Two of these uprights, 200 a year, hold the mast and the load wheels of a stacker truck; with x forward from the wheel axis and z from the floor, each grips a fixed 36 mm wheel axle at x = 0, z = 100, and carries a 39.9 mm mast trunnion at x = −5, z = 600, which is lowered in from above and held by a cap with two M8 screws 84 mm apart. It is joined to a cross plate at x = −106 (z = 60 to 160), to a floor plate whose top is at z = 60, and to a beam that fills x = −106 to −90 from z = 440 to 600; the wheel's guard, 115 mm round the axle, joins its outer face. The wheel pushes up with 9 kN, 407 mm from the truck's centreline, and the trunnion presses 5 kN forward and 5 kN down; the room is 332 to 372 mm from the centreline, and the fork carriage passes at x = 92.

The wheel stands outside the cheek, so it bends it sideways: 9 kN × 52 mm = 470 N m. In 25.4 mm plate, with 130 mm left beside the axle hole, that gives 34 MPa. The trunnion's forward push gives 5 kN × 424 mm over a width of 150 mm, or 22 MPa. S355 carries both easily and welds well.

The thickness also gives the pressed axle a long grip, and leaves metal round the M8 threads in the top edge.

The outline is plasma-cut; that edge is too rough for a fit, so the axle seat, the saddle and the flats beside it, which set the cap's height, are machined. The top edge runs through the trunnion's centre. This leaves an open half-round saddle of 40 mm, into which the mast can be lowered, and a flat on each side for the cap. A small step at the rear lets the cheek meet the cross plate below and the beam above. Both cheeks are the same piece.

The model, in FreeCAD:

```python
"""Mast cheek, drawn flat: X runs forward from the wheel axis, Y is the height above the floor (the brief's z), and Z runs through the plate from one face."""

import FreeCAD as App
import Part
from FreeCAD import Vector

G25 = 25.4
PITCH = {3: 0.5, 4: 0.7, 5: 0.8, 6: 1, 8: 1.25, 10: 1.5, 12: 1.75, 16: 2, 24: 3}  # ISO 261 coarse
SIDES = (-1, 1)  # behind and in front of the trunnion
NEAR = Vector(0, -1, 0)  # down into the top edge, as the plate is drawn
DECK_Z = 160
FLOOR_Z = 60
CROSS_X = -106
CHEEK_X0 = -90
CHEEK_X1 = 60
CHEEK_Z = 600
WHEEL_D = 200
AXLE_Z = WHEEL_D / 2
AXLE_SEAT = 36
TRUNNION_X = -5
TRUNNION_D = 40
CAP_SPAN = 84


def rod(d, start, end, at, along):
    """Cylinder from start to end along a direction, measured from a point."""
    return Part.makeCylinder(d / 2, end - start, at + along * start, along)


def window(d, x, y):
    return rod(d, 0, G25, Vector(x, y, 0), Vector(0, 0, 1))


def thread(at, along, m, depth):
    """A blind drilled hole; the thread is drawn at its major diameter."""
    pitch = PITCH[m]
    d = round(m - pitch + 0.001, 1)
    drill_depth = depth + 3 * pitch
    drilled = rod(d, -2, drill_depth, at, along)
    tapped = rod(m, -2, depth, at, along)
    tip = Part.makeCone(d / 2, 0, 0.3 * d, at + along * drill_depth, along)
    return [drilled, tapped, tip]


CHEEK_OUTLINE = [(CROSS_X, FLOOR_Z), (CHEEK_X1 - 20, FLOOR_Z), (CHEEK_X1, FLOOR_Z + 20), (CHEEK_X1, CHEEK_Z), (CHEEK_X0, CHEEK_Z), (CHEEK_X0, DECK_Z + 16), (CROSS_X, DECK_Z)]
CHEEK_HOLES = [thread(Vector(TRUNNION_X + s * CAP_SPAN / 2, CHEEK_Z, G25 / 2), NEAR, 8, 20) for s in SIDES]

points = [Vector(x, y, 0) for x, y in CHEEK_OUTLINE]
part = Part.Face(Part.makePolygon(points + points[:1])).extrude(Vector(0, 0, G25))
part = part.cut(window(AXLE_SEAT, 0, AXLE_Z))
part = part.cut(window(TRUNNION_D, TRUNNION_X, CHEEK_Z))
for hole in CHEEK_HOLES:
    for tool in hole:
        part = part.cut(tool)

result = part
Part.show(result)
```
